At the rear right of a greenhouse cart, a gap remains between side cover and rear panel, just above a moving beam. Design the corner piece that fills it.

Datum: floor under the deck's middle, x to the left, y rearward, z up.
- Side wall at x −178, 3 mm thick: M5 nut at y 340, z 308; a 5.5 mm hole at y 340, z 286 for a screw from inside.
- Side cover ends at y 318, face x −269.5. Rear panel face y 375, lower edge z 227. Lid top z 327. Sit flush with all three.
- Beam: y 234 to 344, top z 235 when level, reaching x −275; it rocks ±2.9° about x 0, z 222.5 and mustn't touch.
- Outdoor light, damp, knocks. No moulds. 30 a year.

At 30 a year and with no mould, this rounded shell is printed in ASA, top face down, with 4 mm walls. The outer corner has a 55 mm radius, which fits the 57 mm between the side cover and the rear face.

The beam decides the underside. At x −269.5 it rises to 222.5 + 12.5 + 269.5 x sin 2.9° = 249 mm, so the shell is cut away up to 252 and back to y 347, 3 mm clear each way.

Two fixings stop it turning. A long M5 bolt enters from outside through an 18 mm wide rib, with its head in a 10 mm well. Below it a 14 mm deep boss takes a melted-in M5 insert for the screw from inside. The rib carries the clamping force straight to the wall.

The model, in FreeCAD:

```python
"""Right rear corner."""

import FreeCAD as App
import Part
from FreeCAD import Vector

OUT = Vector(1, 0, 0)
IN = Vector(-1, 0, 0)
SKIN, PLATE = 1.5, 3
SEAM = 0.3  # between neighbouring covers
CLEAR = {2.5: 2.7, 3: 3.4, 4: 4.5, 5: 5.5, 6: 6.6, 8: 9}
INSERT_L = 8
HALF_L = 375
CORE_X, SIDE_BAY = 178, 90
BODY_X = CORE_X + SIDE_BAY + SKIN
BODY_TOP = 327
SEAM_Z = 227
WALL = 4
FENDER_EDGE = 1.5
BOLT_SEAT_X, RIB_W, HEAD_WELL = CORE_X + 73, 18, 10  # ribs for the long screws
CORNER_R, CORNER_START = 55, 318
GEAR_X = CORE_X - PLATE
CASTOR_Y = 289
CASTOR_H = 210
BEAM_W = 110
BEAM_H = 25
ROCK_ROOM = 17

CORNER_BOLTS = [Vector(BOLT_SEAT_X, 340, 308)]
CORNER_SCREWS = [Vector(GEAR_X, 340, 286)]


def block(x, y, z):
    """A box between two values on each axis."""
    spans = (x, y, z)
    return Part.makeBox(*(abs(b - a) for a, b in spans), Vector(*(min(span) for span in spans)))


def round_upright(shape, x, y, radius):
    """Round the upright edge at x, y."""
    edges = [e for e in shape.Edges if all(abs(v.X - x) < 0.01 and abs(v.Y - y) < 0.01 for v in e.Vertexes)]
    return shape.makeFillet(radius, edges)


def bore(shape, places, facing, d, depth, start=0):
    """Holes from start to depth below each seat."""
    for place in places:
        shape = shape.cut(Part.makeCylinder(d / 2, depth - start, place - facing * start, facing * -1))
    return shape


def corner_shell(way, radius, start, low, bolts):
    """A left corner of the body at the front (way -1) or rear: a top and a skirt, open towards the side plate, with a rib for each long screw."""
    nose, x, far, near = way * HALF_L, BODY_X - WALL, way * (HALF_L - WALL), start - way
    room = block((CORE_X - 1, x), (near, far), (low, BODY_TOP - WALL))
    room = round_upright(room, x, far, radius - WALL)
    for bolt in bolts:
        room = room.cut(block((0, BODY_X), (bolt.y - RIB_W / 2, bolt.y + RIB_W / 2), (bolt.z - RIB_W / 2, BODY_TOP)))

    shell = block((CORE_X, BODY_X), (start, nose), (low, BODY_TOP))
    shell = round_upright(shell, BODY_X, nose, radius)
    rim = [
        e
        for e in shell.Edges
        if e.CenterOfMass.z > BODY_TOP - 0.01
        and e.CenterOfMass.x > CORE_X + 0.5
        and abs(e.CenterOfMass.y - start) > 0.5
    ]
    shell = shell.makeChamfer(FENDER_EDGE, rim)
    shell = shell.cut(room)
    shell = bore(shell, bolts, OUT, CLEAR[5], BOLT_SEAT_X - CORE_X)
    return bore(shell, bolts, OUT, HEAD_WELL, 0, BOLT_SEAT_X - BODY_X)


screw, start = CORNER_SCREWS, CORNER_START + SEAM
y, z = screw[0].y, screw[0].z

shell = corner_shell(1, CORNER_R, start, SEAM_Z, CORNER_BOLTS)
boss = block((CORE_X, CORE_X + 14), (y - RIB_W / 2, y + RIB_W / 2), (z - RIB_W / 2, CORNER_BOLTS[0].z - RIB_W / 2))  # boss for the insert
shell = shell.fuse(boss).removeSplitter()
shell = shell.cut(block((CORE_X, BODY_X), (start, CASTOR_Y + BEAM_W / 2 + 3), (SEAM_Z, CASTOR_H + BEAM_H + ROCK_ROOM)))  # room for the castor beam
shell = bore(shell, screw, IN, 6, PLATE + INSERT_L + 2).removeSplitter()

result = shell.mirror(Vector(0, 0, 0), Vector(1, 0, 0))
Part.show(result)
```
